Two of these go on each drone, 1,200 a year. Each closes the underside of a nacelle and carries the motor's speed controller, so that both come out together for repair.

Take the centre of the controller's lower face as origin, z up.
- Controller: 22 wide, 46 long, 28 g. Cooling fins cover 14.4 × 35 of its lower face and reach down to z −3. They need outside air.
- It passes through a 22.6 × 47 pocket in the foam. Round the pocket's mouth the foam has a recess for the cover, 28.4 × 54.4 and 1.2 deep, that follows the skin.
- The nacelle's skin lies at about z −4.5 below the controller's middle and curves up to about −2 at 14 to each side. The cover has to continue it flush.

A hard landing gives 5.5 g. Air passes at 17 m/s, from −12 to 50 °C. It must come off without damage to the foam.

The fins want open air, yet the controller needs a firm seat and the nacelle a smooth skin. One sintered nylon piece does this and follows the curved skin without a mould.

The plate is 28 × 54 mm and 1.2 mm thick. It laps the pocket by 2.7 mm at the sides and 3.5 at the ends, enough for a bead of silicone that peels off later. At 5.5 g the controller pulls with only 1.5 N.

Two rails, 46 mm long, rise to the controller's lower face and are bonded to it along both edges. Between them a window of 15.6 × 38 mm clears the fins by 0.6 mm at the sides and 1.5 at the ends. The fins end just inside the skin, where they are cooled but don't strike the ground.

CAD program (CadQuery, mm):

```python
"""Controller cover. Under a nacelle; the speed controller is bonded on its two rails, with the heat plate in the window.

The brief's origin, the centre of the controller's lower face, lies here at (0, 481, 147); Y runs aft along the nacelle, Z up.
"""

import math
import cadquery as cq

NACELLE = [(207, 19, 149, 188, 167, 2, 2), (215, 21, 147, 191, 167, 2, 2), (240, 24, 145, 195, 167, 2.2, 2.2), (290, 26, 143, 197, 167, 2.4, 2.4),
           (350, 26, 142, 196, 167, 2.4, 2.4), (430, 26, 142, 193, 163, 2.3, 2.3), (510, 22, 143, 186, 159, 2.2, 2.3), (580, 16, 147, 176, 156, 2, 2),
           (612, 10, 150, 168, 156, 2, 2), (624, 3, 153, 159, 156, 2, 2)]


def even(rows, count):
    """Rows at steps that shorten toward both ends, on curves that pass through the given ones and never overshoot them."""
    steps = [math.hypot(b[0] - a[0], max(abs(v - u) for u, v in zip(a[1:4], b[1:4]))) for a, b in zip(rows, rows[1:])]
    rates = [[(v - u) / h for u, v in zip(a, b)] for a, b, h in zip(rows, rows[1:], steps)]
    slopes = [rates[0], *([2 * p * q / (p + q) if p * q > 0 else 0 for p, q in zip(a, b)] for a, b in zip(rates, rates[1:])), rates[-1]]
    out = []
    for i in range(count):
        u = i / (count - 1)
        s, k = sum(steps) * (u - 0.1 * math.sin(2 * math.pi * u)), 0
        while k < len(steps) - 1 and s > steps[k]:
            s, k = s - steps[k], k + 1
        t, h = s / steps[k], steps[k]
        out.append([(1 + 2 * t) * (1 - t) ** 2 * a + t * (1 - t) ** 2 * h * p + t * t * (3 - 2 * t) * b + t * t * (t - 1) * h * q
                    for a, b, p, q in zip(rows[k], rows[k + 1], slopes[k], slopes[k + 1])])
    return out


def oval(y, half, z0, z1, mid, above, below, seam):
    """A closed cross-section of a body; seam is the point at which its curve starts."""
    side = []
    for high, power, way in ((z0 - mid, below, -1), (z1 - mid, above, 1)):
        fine = [cq.Vector(half * abs(math.cos(t)) ** (2 / power), y, mid + high * math.sin(t) ** (2 / power))
                for t in (k * math.pi / 200 for k in range(101))][::way]
        run = [0]
        for a, b in zip(fine, fine[1:]):
            run.append(run[-1] + (b - a).Length)
        for s in (run[-1] * k / 6 for k in range(6)):
            i = sum(r <= s for r in run) - 1
            side.append(fine[i] + (fine[i + 1] - fine[i]) * ((s - run[i]) / (run[i + 1] - run[i])))
    ring = [*side, cq.Vector(0, y, z1), *(cq.Vector(-p.x, y, p.z) for p in side[:0:-1])]
    edge = cq.Edge.makeSpline(ring[seam:] + ring[:seam], periodic=True, parameters=list(range(len(ring) + 1)))
    return cq.Wire.assembleEdges([edge])


def body(rows, count=24, seam=2):
    """A smooth solid along Y."""
    return cq.Workplane(obj=cq.Solid.makeLoft([oval(*row, seam) for row in even(rows, count)]))


ESC = (22, 46, 8)
ESC_Y = 481
ESC_Z = 147
COVER = 1.2

half, reach = ESC[0] / 2, ESC[1] / 2
nacelle_skin = body(NACELLE, 22)

controller_zone = (
    cq.Workplane("XY", origin=(0, ESC_Y, 130))
    .rect(2 * (half + 3), 2 * (reach + 4))
    .extrude(22)
    .edges("|Z")
    .fillet(4)
    .cut(nacelle_skin.translate((0, 0, COVER)))
)

rail = (
    cq.Workplane("XY", origin=(half - 3.5, ESC_Y, 130))
    .box(3.5, ESC[1], ESC_Z - 130, centered=(False, True, False))
    .intersect(nacelle_skin.translate((0, 0, COVER / 2)))
)

window = (
    cq.Workplane("XY", origin=(0, ESC_Y, 130))
    .rect(2 * 7.8, 2 * 19)
    .extrude(ESC_Z + 1 - 130)
    .edges("|Z")
    .fillet(2)
)

cover = (
    nacelle_skin.intersect(controller_zone)
    .union(rail)
    .union(rail.mirror("YZ"))
    .cut(window)
)

result = cover
```
